Keep wet leaves and fingers out of a pair of gears that turn under a carriage's flat chassis, each 69 mm in outside diameter. Measured from the first gear's centre, the second is 59.8 mm to the right and 27.9 mm up, on a 12 mm axle that runs on to the rear; the chassis' underside is 71 mm up, with two M5 threads 16 mm to the left and 32 mm to the right, and its end wall hangs down to 47 mm above the centre from 90 mm rightward. A fixed plate already closes the front, and the gears' rear faces lie 25 mm behind that plate, with the threads 16 mm further back. The guard carries no load, and 200 are needed a year.

The front and top are closed already, which leaves a back, a floor and two sides. I fold these as one tray from 1.21 mm DC01, thin because nothing bears on it, and powder coat it.

The walls stand about 3 mm from the gears all round, so a bent edge won't touch a tooth. The front edges stop 1.3 mm short of the plate, and the tray can't press on it.

The second gear reaches past the chassis' end wall. There the tray steps down to 43 mm above the first gear's centre and passes under that wall, which covers the rest of the gear but for a 4 mm slit.

A 21 mm flange turns back along the top and takes both screws outside the gear space, so with them out the tray slides back along the axle and bares the gears. The axle passes a 16 mm hole.

CAD program (CadQuery, mm):

```python
"""Gear guard. A tray behind, under and on both sides of the gears; the axle passes through it.

The origin is on the floor under the carriage's middle, with x to the right, y to the rear and z up.
The first gear's centre lies at x = 100.2, z = 493.1, and the gears' rear faces at y = -62."""

import cadquery as cq

GAUGE_18 = 1.21
GAUGE_12 = 2.66
RAIL_TOP = 500
CHASSIS_TOP = 567
CHASSIS_UNDER = CHASSIS_TOP - GAUGE_12
TREAD_D = 42
AXLE_D = 12
AXLE_X = 160
AXLE_Z = RAIL_TOP + TREAD_D / 2
GEAR_Y = -86
GUARD_X, GUARD_Y, GUARD_Z, GUARD_SCREWS = (61.5, 186, 198.5), -57.5, (454, 536), [(84, -46), (132, -46)]

(left, step, right), (low, high), relief, top = GUARD_X, GUARD_Z, 3 * GAUGE_18, CHASSIS_UNDER - GAUGE_18

# The inside radius of each bend is one thickness, the outside radius two
inside, outside = GAUGE_18, 2 * GAUGE_18

# Floor, tall back and the flange under the chassis
tall_back = (
    cq.Workplane("YZ", origin=(left + relief, 0, 0))
    .moveTo(GEAR_Y, low)
    .lineTo(GUARD_Y - outside, low)
    .tangentArcPoint((outside, outside))
    .lineTo(GUARD_Y, top - inside)
    .tangentArcPoint((inside, inside))
    .lineTo(GUARD_Y + 21, top)
    .vLine(GAUGE_18)
    .lineTo(GUARD_Y + inside, top + GAUGE_18)
    .tangentArcPoint((-outside, -outside))
    .lineTo(GUARD_Y - GAUGE_18, low + outside)
    .tangentArcPoint((-inside, -inside))
    .lineTo(GEAR_Y, low + GAUGE_18)
    .close()
    .extrude(step - left - relief)
)

# Floor and low back, on to the right side
low_back = (
    cq.Workplane("YZ", origin=(left + relief, 0, 0))
    .moveTo(GEAR_Y, low)
    .lineTo(GUARD_Y - outside, low)
    .tangentArcPoint((outside, outside))
    .lineTo(GUARD_Y, high)
    .hLine(-GAUGE_18)
    .lineTo(GUARD_Y - GAUGE_18, low + outside)
    .tangentArcPoint((-inside, -inside))
    .lineTo(GEAR_Y, low + GAUGE_18)
    .close()
    .extrude(right - left - 2 * relief)
)

right_wall = (
    cq.Workplane("XY", origin=(0, 0, low + relief))
    .moveTo(right, GEAR_Y)
    .lineTo(right, GUARD_Y - outside)
    .tangentArcPoint((-outside, outside))
    .lineTo(step, GUARD_Y)
    .vLine(-GAUGE_18)
    .lineTo(right - outside, GUARD_Y - GAUGE_18)
    .tangentArcPoint((inside, -inside))
    .lineTo(right - GAUGE_18, GEAR_Y)
    .close()
    .extrude(high - low - relief)
)

left_wall = (
    cq.Workplane("XY", origin=(0, 0, low + relief))
    .moveTo(step, GUARD_Y)
    .lineTo(left + outside, GUARD_Y)
    .tangentArcPoint((-outside, -outside))
    .lineTo(left, GEAR_Y)
    .hLine(GAUGE_18)
    .lineTo(left + GAUGE_18, GUARD_Y - outside)
    .tangentArcPoint((inside, inside))
    .lineTo(step, GUARD_Y - GAUGE_18)
    .close()
    .extrude(top - low - 2 * relief)
)

axle_hole = cq.Workplane("XZ", origin=(AXLE_X, 0, AXLE_Z)).circle(AXLE_D / 2 + 2).extrude(-GEAR_Y)
screw_holes = (
    cq.Workplane("XY", origin=(0, 0, top - 1))
    .pushPoints(GUARD_SCREWS)
    .circle(6 / 2)
    .extrude(GAUGE_18 + 2)
)

result = (
    tall_back.union(low_back)
    .union(right_wall)
    .union(left_wall)
    .cut(axle_hole)
    .cut(screw_holes)
)
```
